The robot's battery needs a seat on the chassis floor. The pack is a block 180 mm wide, 240 mm long and 94 mm high, and weighs 5.6 kg. It rests on a foam pad. A separate strap crosses it from side to side and holds it down and sideways. The seat must keep it from sliding forward or back.

With the pack's centre as datum, the floor has M5 threads at ±103 mm across and ±18 mm along. The strap's feet use the same screws and stand on the seat. Chassis webs stand 130 mm ahead of and behind the centre. Everything goes in from above through a hatch 226 mm wide.

Allow for knocks of 3 g, which is 165 N from the pack. The robot runs indoors, and we make 50 a year.

Since the strap holds the pack sideways, this piece only needs a floor and two end lips. I bend it from one laser-cut blank of 2 mm S235 and powder-coat it: two bends, no welding and no tool.

The inside length is 241 mm, 0.5 mm of play at each end of the pack. Outside it is 245 mm, which fits between the webs. The floor is 222 mm wide, enough to lie under the strap's feet and still pass the hatch with 2 mm a side.

The lips stand 24 mm high. If a 165 N knock acts at a lip's top edge, 20 mm above the bend, the stress is 165 x 20 / (222 x 2² / 6) = 22 MPa, so 2 mm is ample. Four 5.5 mm holes let the strap's M5 screws clamp tray and strap together.

The part in OpenSCAD (millimetres):

```openscad
// Battery tray.

$fn = 96;

BATTERY = [180, 240, 94];
TRAY_T = 2;
TRAY_LIP = 24;
STRAP_FOOT = 111;
STRAP_HOLES = [206, 36];
CLEAR_5 = 5.5;  // ISO 273, medium
SIDES = [1, -1];
eps = 0.01;

y = BATTERY[1] / 2 + 0.5;  // inside face of the lips

// The corners of a hole pattern.
module grid(pitch) {
    for (i = SIDES, j = SIDES)
        translate([i * pitch[0] / 2, j * pitch[1] / 2])
            children();
}

// A block from bottom to top, with its lower corners rounded.
module trough(half_width, bottom, top, radius) {
    hull() {
        for (i = SIDES)
            translate([i * (half_width - radius), bottom + radius])
                circle(r = radius);
        translate([-half_width, top - 1])
            square([2 * half_width, 1]);
    }
}

// The section of a tray of thickness t, with bends of an inside radius.
module folded(radius, t) {
    difference() {
        trough(y + t, 0, TRAY_LIP, radius + t);
        trough(y, t, TRAY_LIP + eps, radius);
    }
}

difference() {
    rotate([90, 0, 90])
        linear_extrude(height = 2 * STRAP_FOOT, center = true)
            folded(TRAY_T, TRAY_T);
    grid(STRAP_HOLES)
        translate([0, 0, -eps])
            cylinder(d = CLEAR_5, h = TRAY_T + 2 * eps);
}
```
